This deck carries a wafer robot, two cassette stands and a centring nest. Datum: robot axis; x right, y back, in mm.

- It hangs under a rail (centre y −435) and lies on a beam (y 315), 15 below the rail. Both have M6 nuts at x −90 and 560.
- Keep clear of a post (x over 620, y under −415), a stud (x over 620, y 295 to 335), a side rail (x 660) and decks at x −150.5 and y 335.
- Robot: column 100 across, wiper 110 x 7; flange below with M6 threads at x ±100, y −45 and 65. Weight 300 N, lift thrust 1,600 N. It is hoisted in with the deck.
- Stands: three M6 screws each, one outward, on 103.4 circles, at radius 500 (−22° and 16°) and 405 (−58°).
- Leads pass at both cassette centres and x ±115, y 280.
- Air must pass down, but not over electrics ahead of y −245.
- 30 yearly.

Robot, cassettes and centring nest share one plate, so the distances between them come from the milling machine and not from assembly. It is 6061, 15 mm thick, which fills the step between beam and rail.

Is that strong enough? Take only a 300 mm strip, 190 mm wide beside the wiper's bore: 1,900 N x 435 x 315 / 750 = 347,000 N mm, over 190 x 15² / 6 = 7,125 mm³, gives 49 MPa. The alloy yields at about 240.

The column passes a 104 mm hole. Above it a 110 mm seat, 10 mm deep, sinks the wiper 3 mm below the surface. The plate is thick enough to hold the stands' M6 screws in threads of its own.

Air leaves through 21 slots of 10 x 90 mm, all at least 200 mm behind the electrics, so that a spill does not drip on them. Three M8 threads spread round the robot take eye bolts for hoisting. The front left one stands at x −110, y −145, 100 mm behind the electrics: at y −245 it would spread the three wider, but open right over the edge of the electrics, and a spill could drip on them once the eye bolt is out. The load still hangs inside the three: the deck's 240 N and the robot's 300 N, taken on its axis, balance at x 115, y −30, and the line from the front left eye to the right one passes there at y −99. The notches clear post and stud by 2 mm.

The model, in CadQuery:

```python
"""Right deck. The origin lies 155 behind the robot's axis, so y is 155 less here than in the brief; the top is on z = 0."""

import math
import cadquery as cq


def grid(dx, dy, about=(0, 0)):
    """The corners of a rectangle dx by dy; two points if one of the sizes is 0."""
    return sorted({(about[0] + i * dx / 2, about[1] + j * dy / 2) for i in (-1, 1) for j in (-1, 1)})


def polar(radius, angle, about=(0, 0)):
    return about[0] + radius * math.cos(math.radians(angle)), about[1] + radius * math.sin(math.radians(angle))


def circle_of(count, diameter, start=0, about=(0, 0)):
    return [polar(diameter / 2, start + 360 * k / count, about) for k in range(count)]


def row(count, pitch, middle=0):
    return [middle + (k - (count - 1) / 2) * pitch for k in range(count)]


CLEAR = {2.5: 2.9, 3: 3.4, 4: 4.5, 5: 5.5, 6: 6.6, 8: 9}
CAP_HEAD = {2.5: (4.5, 2), 3: (5.5, 2.5), 4: (7, 3), 5: (8.5, 4), 6: (10, 5), 8: (13, 6)}  # across, key
WIDTH, DEPTH = 1400, 1300
CELL = 40
POST = 80
OPEN_X, OPEN_Y = WIDTH / 2 - POST, DEPTH / 2 - POST
INNER_SLOT_Y = OPEN_Y + CELL / 2
MULLION_Y = 160
MULLION_FRONT, MULLION_REAR = MULLION_Y - CELL / 2, MULLION_Y + CELL / 2
DECK_T = 15
ROBOT_AT = (0, -155)
CENTRING = (-58, 405)  # angle, radius
CASSETTES = ((-22, 500), (16, 500))
DECK_SPLIT_X, DECK_EDGE_X, DECK_EDGE_Y = -150, OPEN_X + CELL - 1, OPEN_Y + CELL - 1
RIGHT_DECK_SCREWS = [(x, y) for x in (-90, 560) for y in (-INNER_SLOT_Y, MULLION_Y)]
DECK_VENT, DECK_VENT_PITCH = (10, 90), 24
RIGHT_DECK_EYES = [(-110, -300), (-110, 20), (600, -155)]  # M8, right through, so at least 100 behind the electrics
SHUTTER_WAYS = grid(230, 0, (0, 125))
PLUG_WAY = 14
TUBE_WAY = 20
ROBOT_MOUNTS = grid(200, 110, (ROBOT_AT[0], ROBOT_AT[1] + 10))
COLUMN_D = 100
WIPER = (110, 7)
PEDESTAL_BORE = 110
PEDESTAL_SCREWS = [
    p
    for angle, radius in (*CASSETTES, CENTRING)
    for p in circle_of(3, PEDESTAL_BORE - CLEAR[6], angle, polar(radius, angle, ROBOT_AT))
]  # each stand's foot is a tube, which its screws centre from inside

# The outline is notched round post and stud.
split, notch = DECK_SPLIT_X + 0.5, OPEN_X - 2
deck = (
    cq.Workplane("XY")
    .polyline([
        (split, -DECK_EDGE_Y), (notch, -DECK_EDGE_Y), (notch, 2 - OPEN_Y), (DECK_EDGE_X, 2 - OPEN_Y),
        (DECK_EDGE_X, MULLION_FRONT - 2), (notch, MULLION_FRONT - 2), (notch, MULLION_REAR - 1), (split, MULLION_REAR - 1),
    ])
    .close()
    .extrude(-DECK_T)
    .edges("|Z")
    .edges(cq.selectors.BoxSelector((notch - 1, 1 - OPEN_Y, -DECK_T), (notch + 1, MULLION_FRONT - 1, 0)))
    .fillet(6)
)

deck = (
    deck
    .pushPoints(RIGHT_DECK_SCREWS).hole(CLEAR[6])
    .pushPoints(ROBOT_MOUNTS).cboreHole(CLEAR[6], CAP_HEAD[6][0] + 1.5, 7)
    .pushPoints([ROBOT_AT]).cboreHole(COLUMN_D + 4, WIPER[0], WIPER[1] + 3)
    .pushPoints(PEDESTAL_SCREWS).hole(6)
)

vents = (
    cq.Workplane("XY")
    .pushPoints([(x, y) for middle, y in ((0, 70), (230, 70), (240, -155)) for x in row(7, DECK_VENT_PITCH, middle)])
    .rect(*DECK_VENT)
    .extrude(-DECK_T)
    .edges("|Z")
    .fillet(4.5)
)

result = (
    deck.cut(vents)
    .pushPoints([polar(radius, angle, ROBOT_AT) for angle, radius in CASSETTES]).hole(PLUG_WAY)
    .pushPoints(SHUTTER_WAYS).hole(TUBE_WAY)
    .pushPoints(RIGHT_DECK_EYES).hole(8)
)
```
